This is the floor of a home battery cabinet on four swivel casters; it closes the body from below and passes the caster loads into two cross channels that lie on it. Measured forward from the inner face of the cabinet's back, the caster axes lie at 29.1 and 212.1 mm, 470 mm apart across the cabinet, and the floor ends at the cover seam at 242.1 mm; the sides stand 546.2 mm apart inside, with 4 mm radii at the rear corners. Each caster has a 50 x 70 mm plate with four M6 bolts, 35 mm apart fore and aft and 54 across, put in from below where the 56 mm wide channel hides their ends, and on an uneven floor it may carry 68 kg with the wheel trailing 20 mm; 2,000 floors are needed a year.

The channels give the floor its depth, so the plate itself can stay flat: one laser-cut blank of DC01 with no bends. Its outline fills the space between back and sides, and its rear corners follow their 4 mm radius.

The gauge is 2.66 mm because of the casters' trail. A load of 68 x 9.81 = 667 N at 20 mm makes 13 N·m, which the plate must carry between the channel's two walls. Half of that acts on either side of the caster axis. Over the 70 mm of the caster plate the section modulus is 70 x 2.66²/6 = 83 mm³, so the stress is about 80 MPa. At 1.9 mm it would be twice that.

Sixteen holes of 8.7 mm take M6 press nuts. Nobody can hold a loose nut under a welded channel, and with fixed nuts a caster can be changed from below.

The model, in CadQuery:

```python
"""Base, in its place in the cabinet.

x runs backward from the middle of the cabinet's depth, and z up from the ground; the inner face of the back is at x = IN_X.
"""

import cadquery as cq

RIGHT, LEFT = -1, 1
SIDES = (RIGHT, LEFT)
WALL = 1.9
FLOOR = 2.66
CLINCH = {3: (4.2, 6.3, 1.5), 4: (5.4, 7.9, 2), 6: (8.7, 11, 4)}  # shank, body, height
CLINCH_HOLE = {d: sizes[0] for d, sizes in CLINCH.items()}
DEPTH = 276
WIDTH = 550
CASTER_H = 75
FRONT_X = -DEPTH / 2
BACK_X = DEPTH / 2
SIDE_Y = WIDTH / 2
IN_X = BACK_X - WALL
IN_Y = SIDE_Y - WALL
SEAM_X = FRONT_X + 32
SHELL_R = 4
CASTER_X = (-76, 107)
CASTER_Y = 235  # a caster's brake pedal, turned outward, stands 21 beyond the side
CASTER_HOLES = (35, 54)


def corners(pitch, centre=(0, 0)):
    return [(centre[0] + i * pitch[0] / 2, centre[1] + j * pitch[1] / 2) for i in SIDES for j in SIDES]


CASTER_SPOTS = [(x, side * CASTER_Y) for side in SIDES for x in CASTER_X]
CASTER_BOLT_SPOTS = [spot for centre in CASTER_SPOTS for spot in corners(CASTER_HOLES, centre)]

base = (
    cq.Workplane("XY", origin=(0, 0, CASTER_H))
    .polyline([(SEAM_X, -IN_Y), (IN_X, -IN_Y), (IN_X, IN_Y), (SEAM_X, IN_Y)])
    .close()
    .extrude(FLOOR)
    .edges("|Z and >X")
    .fillet(SHELL_R)
    .pushPoints(CASTER_BOLT_SPOTS)
    .circle(CLINCH_HOLE[6] / 2)
    .cutThruAll()
)

result = base
```
